Three small gearboxes in a toy robot each start with a motor and worm. This gear takes the worm's motion and passes it on to a spur gear. Datum: the worm's axis height, measured along the gear's pin.

- Worm: acetal, one start, module 0.5, pitch diameter 5, its axis 6.25 mm from the pin.
- Reduction here: 15 to 1.
- Next gear: acetal, 24 teeth, module 0.5, from 3.3 to 6.1 above datum, 8.65 mm from the pin. This stage is 2.4 to 1.
- Pin: steel, 2 mm, fixed.
- Bosses of the case lie 1.85 below and 6.45 above datum.
- Speed: about 670 rpm. Torque with the motor stalled: up to 36 mN m.
- Greased once, for life.

Needed: 300,000 a year.

The ratios fix 15 teeth for the worm and 10 for the pinion. Both are moulded in one piece, so no joint has to carry the torque between them.

Unfilled nylon runs well against the acetal of both neighbours. The wheel's teeth are straight, although the worm leads by 5.7°. They are only 3.4 mm wide, and straight teeth draw from the mould without turning. All teeth lie in the core, so the two rows stay true to each other.

A 10-tooth pinion would be undercut, so its profile is shifted by 0.3 module. That thickens the roots and leaves about 1 mm of nylon round the bore. At stall it carries 36/2.5 = 14 N, roughly 14/(2.8 × 0.5 × 0.3) = 33 MPa.

The 2.1 mm bore runs loosely on the pin. From −1.7 to 6.3, the gear has 0.15 mm of play at each end.

CAD program (build123d, mm):

```python
"""Worm wheel."""

import math
from build123d import *

MODULE, BACKLASH, PINION_SHIFT = 0.5, 0.07, 0.3
WORM_WHEEL = (15, 10)
WHEEL_FACE = 2.8
FIRST_GEAR = 3.3
PIN_BORE = 2.1


def polar(r, angle, about=(0, 0)):
    return about[0] + r * math.cos(math.radians(angle)), about[1] + r * math.sin(math.radians(angle))


def toothed(teeth, start, end, shift=0, module=MODULE):
    """Involute teeth of 20 degrees with round roots, one of them on x."""
    pitch, involute = module * teeth / 2, lambda a: math.tan(a) - a
    base, root, tip = pitch * math.cos(math.radians(20)), pitch - module * (1.25 - shift), pitch + module * (1 + 0.2 * shift)
    thick = module * (math.pi / 2 + 2 * shift * math.tan(math.radians(20))) - BACKLASH
    half = lambda r: math.degrees(thick / (2 * pitch) + involute(math.radians(20)) - involute(math.acos(min(base / r, 1))))
    blend, edges = root + module / 4, []
    foot = base if base > blend + 0.05 else blend
    for k in range(teeth):
        at = lambda r, side, k=k: (*polar(r, 360 * k / teeth + side * half(r)), start)
        for side in (-1, 1):
            edges.append(Edge.make_three_point_arc(*(at(r, side) for r in (foot, (foot + tip) / 2, tip))))
            if blend < foot:
                edges.append(Edge.make_line(at(blend, side), at(foot, side)))
        edges += [Edge.make_line(at(tip, -1), at(tip, 1)), Edge.make_three_point_arc(at(blend, 1), (*polar(root, 360 * (k + 0.5) / teeth), start), at(blend, -1, k + 1))]
    return Solid.extrude(Face(Wire(edges)), (0, 0, end - start))


with BuildPart() as gear:
    add([toothed(WORM_WHEEL[0], -1.7, 1.7), toothed(WORM_WHEEL[1], 1.7, FIRST_GEAR + WHEEL_FACE + 0.2, PINION_SHIFT)])
    Cylinder(PIN_BORE / 2, 20, mode=Mode.SUBTRACT)

result = gear.part
```
